- Carries a small dosing hatch in an instrument's domed top cover: hinge, rest, finger room and sensor in one place.
- Datum: the front left corner of the cover's opening; x right, y to the rear, depths from the outer skin. The opening is 128 x 124 mm and the cover 4 mm thick. Its skin is part of a sphere of 2400 mm radius, highest at x = -146, y = -52.
- The flap is as thick as the cover, from x = 1.5 to 125, with its front edge at y = 1.5. It turns on two 3 mm pins, 24 mm long, at y = 116, 6.1 mm deep; 10 mm of each pin is in the flap, in a barrel 12 mm across along its rear edge. A boss for the sensor's magnet, 9.2 mm across, hangs under the flap at x = 63, y = 14, down to 13 mm deep.
- The flap's left edge has a finger notch, 16 mm deep, from y = 20 to 70.
- A flat sensor, 20 x 10 mm, belongs at x = 63, y = 2, about 11 mm deep.
- A lamp passes underneath, about 30 mm deep at the notch.
- Dust must not fall in through the notch. 120 a year.

Hinge seats, ledge, sensor pad and finger well all hang from one curved ring, so I sinter them as a single PA12 piece and bond it under the cover.

The ring laps the cover by 14 mm all round and is 3.9 mm thick. At the front it reaches 8 mm into the opening, and the shut flap rests there.

Beside the flap's ends stand two ears with 3.2 mm holes, each of which takes over 11 mm of pin. The holes are slit toward the cover, 2.6 mm wide: adhesive gets in, and a 3 mm pin can't get out.

Under the notch lies a closed well, 27 x 50 mm inside and 18 mm deep at its front left corner. Its floor is level and the skin falls away, so 15 mm are left at the rear right. A finger goes down through the notch and 10 mm under the flap to lift it. The well's floor keeps dust out. At 20 mm below the skin it still clears the lamp.

A pad of 24 x 12 mm at the front edge brings the sensor to its depth.

CAD program (CadQuery, mm):

```python
"""Hatch frame, drawn where it sits in the instrument: the opening's front left corner is at x = 56, y = 2, and z is the height over the floor, 697 at the skin there."""

import math
import cadquery as cq

NORTH = (0, 1, 0)
BOND = 0.1  # glue line


def block(x0, x1, y0, y1, z0, z1):
    return cq.Workplane("XY", origin=(x0, y0, z0)).box(x1 - x0, y1 - y0, z1 - z0, centered=False)


def oblong(x0, x1, y0, y1, r):
    return block(x0, x1, y0, y1, SHOULDER_Z, SHOULDER_Z + 60).edges("|Z").fillet(r)


WALL = 4
HEIGHT = 700
CROWN_R, CROWN_X, CROWN_Y, CROWN_Z = 2400, -90, -50, 702  # the domed top
SHOULDER_Z = 650
LIP_T = 8
HATCH = (56, 184, 2, 126)
HATCH_NOTCH = (16, 22, 72)  # for a gloved finger: how deep, and from and to y
HATCH_PIVOT_Y = 118
HATCH_BARREL = 6
HATCH_PIN = 3
HATCH_PIN_SLIT = 2.6  # the hinge pins' seats are open toward the cover, narrower than the pins, and take the adhesive from there


def crown_z(x, y):
    return CROWN_Z - CROWN_R + math.sqrt(CROWN_R**2 - (x - CROWN_X) ** 2 - (y - CROWN_Y) ** 2)


def dome(w):
    """The ball of the domed top, w under the surface."""
    return cq.Workplane("XY", origin=(CROWN_X, CROWN_Y, CROWN_Z - CROWN_R)).sphere(CROWN_R - w)


HATCH_X = (HATCH[0] + 1.5, HATCH[1] - 3)
HATCH_PIVOT = [cq.Vector(x, HATCH_PIVOT_Y, crown_z(x, HATCH_PIVOT_Y) - HATCH_BARREL - 0.1) for x in HATCH_X]
HATCH_AXIS = (HATCH_PIVOT[1] - HATCH_PIVOT[0]).normalized()
HATCH_PINS = [cq.Plane(p + HATCH_AXIS * (way * 13), NORTH, HATCH_AXIS) for p, way in zip(HATCH_PIVOT, (-1, 1))]
HATCH_SENSOR = (sum(HATCH_X) / 2, HATCH[2] + 2, round(crown_z(sum(HATCH_X) / 2, HATCH[2])) - 11)

deep, y0, y1 = HATCH_NOTCH
floor = round(crown_z(HATCH_X[0], y0)) - 18
well = (  # under the finger notch
    block(HATCH_X[0] - 4, HATCH_X[0] + deep + 12, y0 - 2, y1 + 2, floor - 2, HEIGHT)
    .cut(block(HATCH_X[0] - 1, HATCH_X[0] + deep + 10, y0, y1, floor, HEIGHT))
    .intersect(dome(WALL + 1))
)

piece = oblong(HATCH[0] - 14, HATCH[1] + 14, HATCH[2] - 14, HATCH[3] + 14, 10).cut(dome(LIP_T))
for seat, length in zip(HATCH_PINS, (11.5, -11.5)):  # ears for the hinge pins
    piece = piece.union(cq.Workplane(seat).rect(14, 14).extrude(length))
piece = (
    piece.union(cq.Workplane("XY", origin=HATCH_SENSOR).rect(24, 12).extrude(6))
    .intersect(dome(WALL + BOND))
    .cut(oblong(HATCH_X[0] - 1, HATCH_X[1] + 0.5, HATCH[2] + 8, HATCH[3] + 1, 3))
    .union(well)
)
for seat in HATCH_PINS:
    piece = piece.cut(cq.Workplane(seat).circle(HATCH_PIN / 2 + BOND).extrude(14, both=True))
for seat in HATCH_PINS:
    slit = cq.Workplane(seat).center(0, HATCH_BARREL / 2).rect(HATCH_PIN_SLIT, HATCH_BARREL).extrude(14, both=True)
    piece = piece.cut(slit)

result = piece
```
